- Covers the well of a metal fork in which a gripper's body tilts, and hides the screw ends there.
- Datum: middle of the tilt axis, which runs along x; z up.
- Body above: sweeps R28.2 about the axis. At 90° of tilt its flat face lies at z -21 over the lips.
- Fork below: well ±31.5 in x and ±21.5 in y, corners R5.2, floor at z -27; at z -30 within y ±13.5, again with R5.2 corners. M4 screw ends stand up to z -26 at (±18.5, ±17).
- Flat lips at z -22.6 beyond the well, between roundings that start at x ±31.5. They end at y ±34.3 on R50 arcs.
- Fixing from below at (17, -25.6) and (-17, 25.6): Ø6 holes in the lips with their floor at z -28, for 2.2 mm tapping screws that reach 4.6 mm above it.
- Four 1 mm wires rise near x -29 to -35, y 0.
- No load but knocks. 1,000 a year.

A thin skin with a trough and two flat lips suits moulding, and PC-ABS stands knocks. The wall is 1.2 mm throughout.

The room sets that thickness. On the lips the top comes to z -21.4, which leaves 0.4 mm under the tilted body. The trough's top is R28.7, 0.5 mm outside the body's sweep, and its underside at R29.9 clears the floor by 0.1 mm. The bends are R1 on one face and R2.2 on the other, so the wall stays even round them.

On the lips the liner is 62.6 mm wide. Where it dips into the well its sides are drawn in to x ±28; at full width they would foul the R5.2 corners. Sides at x ±29.5 would clear the upper corners but not the four of the deep part: at y ±12.4 the underside lies at z -27.2, 0.2 mm into the floor at z -27. At x ±28 it clears that floor by 0.18 mm. This leaves a 3.5 mm slit at each side of the well, well outside the screw ends.

Two slightly tapered bosses, 5.4 mm tall, stand in the lips' holes and take the screws from below, so no head shows on top. An 8.4 mm wide notch passes the wires.

The part in FreeCAD (millimetres):

```python
"""Liner. The origin lies 51 mm below the middle of the tilt axis; x, y and z run as in the brief."""

import math

import FreeCAD as App
import Part
from FreeCAD import Vector

CUP_H = 16
RING_T = 2
YOKE_Z = CUP_H + RING_T
TILT_Z = 51
CHEEK_OUT = 41.5
LIP_Z = 28.4
LIP_R = 52
LIP_Y = 36.3
TROUGH_R = 28.7
LINER_T = 1.2
YOKE_WELL_W = 63
YOKE_WELL_L = 43
LINER_BEND = 1  # inside, where the trough meets the lips
LINER_SCREWS = [(17, -25.6), (-17, 25.6)]
LINER_BOSS_Z = 23
CABLE_SLOT_W = 8.4


def liner_section(thickness):
    """All that lies under the liner, up to so far into it."""
    top = LIP_Z + thickness
    trough_r = TROUGH_R + LINER_T - thickness
    bend = LINER_BEND + thickness
    bend_z = top - bend
    bend_y = math.sqrt((trough_r + bend) ** 2 - (TILT_Z - bend_z) ** 2)
    angle = math.atan2(bend_y, TILT_Z - bend_z)  # of the bend's centre, seen from the tilt axis
    meet_y = trough_r * math.sin(angle)
    meet_z = TILT_Z - trough_r * math.cos(angle)
    mid_y = bend_y - bend * math.sin(angle / 2)
    mid_z = bend_z + bend * math.cos(angle / 2)

    def point(y, z):
        return Vector(-CHEEK_OUT, y, z)

    edges = [
        Part.LineSegment(point(-2 * LIP_Y, 0), point(2 * LIP_Y, 0)),
        Part.LineSegment(point(2 * LIP_Y, 0), point(2 * LIP_Y, top)),
        Part.LineSegment(point(2 * LIP_Y, top), point(bend_y, top)),
        Part.Arc(point(bend_y, top), point(mid_y, mid_z), point(meet_y, meet_z)),
        Part.Arc(point(meet_y, meet_z), point(0, TILT_Z - trough_r), point(-meet_y, meet_z)),
        Part.Arc(point(-meet_y, meet_z), point(-mid_y, mid_z), point(-bend_y, top)),
        Part.LineSegment(point(-bend_y, top), point(-2 * LIP_Y, top)),
        Part.LineSegment(point(-2 * LIP_Y, top), point(-2 * LIP_Y, 0)),
    ]
    return Part.Face(Part.Wire([edge.toShape() for edge in edges]))


height = TILT_Z - YOKE_Z
width = YOKE_WELL_W - 0.4
liner = Part.makeBox(width, 2 * LIP_Y, height, Vector(-width / 2, -LIP_Y, YOKE_Z))
for side in (-1, 1):
    liner = liner.common(Part.makeCylinder(LIP_R - 2.3, height, Vector(0, side * (LIP_R - LIP_Y), YOKE_Z)))

notch_l = YOKE_WELL_L - 2.4
for x in (-YOKE_WELL_W / 2, YOKE_WELL_W / 2):
    # clears the round corners of the well and of its deep part
    liner = liner.cut(Part.makeBox(7, notch_l, height, Vector(x - 3.5, -notch_l / 2, YOKE_Z)))

# the lead comes up here
slot = Part.makeBox(13, CABLE_SLOT_W, height, Vector(-YOKE_WELL_W / 2 - 6.5, -CABLE_SLOT_W / 2, YOKE_Z))
slot = slot.makeFillet(2, [e for e in slot.Edges if e.BoundBox.ZLength > height / 2])
liner = liner.cut(slot)

across = Vector(2 * CHEEK_OUT, 0, 0)
liner = liner.common(liner_section(LINER_T).extrude(across))
liner = liner.cut(liner_section(0).extrude(across))

boss_h = LIP_Z - LINER_BOSS_Z
for x, y in LINER_SCREWS:
    liner = liner.fuse(Part.makeCone(2.3, 2.4, boss_h, Vector(x, y, LINER_BOSS_Z)))
    liner = liner.cut(Part.makeCone(0.9, 0.85, boss_h, Vector(x, y, LINER_BOSS_Z)))  # for the screw

result = liner.removeSplitter()
Part.show(result)
```
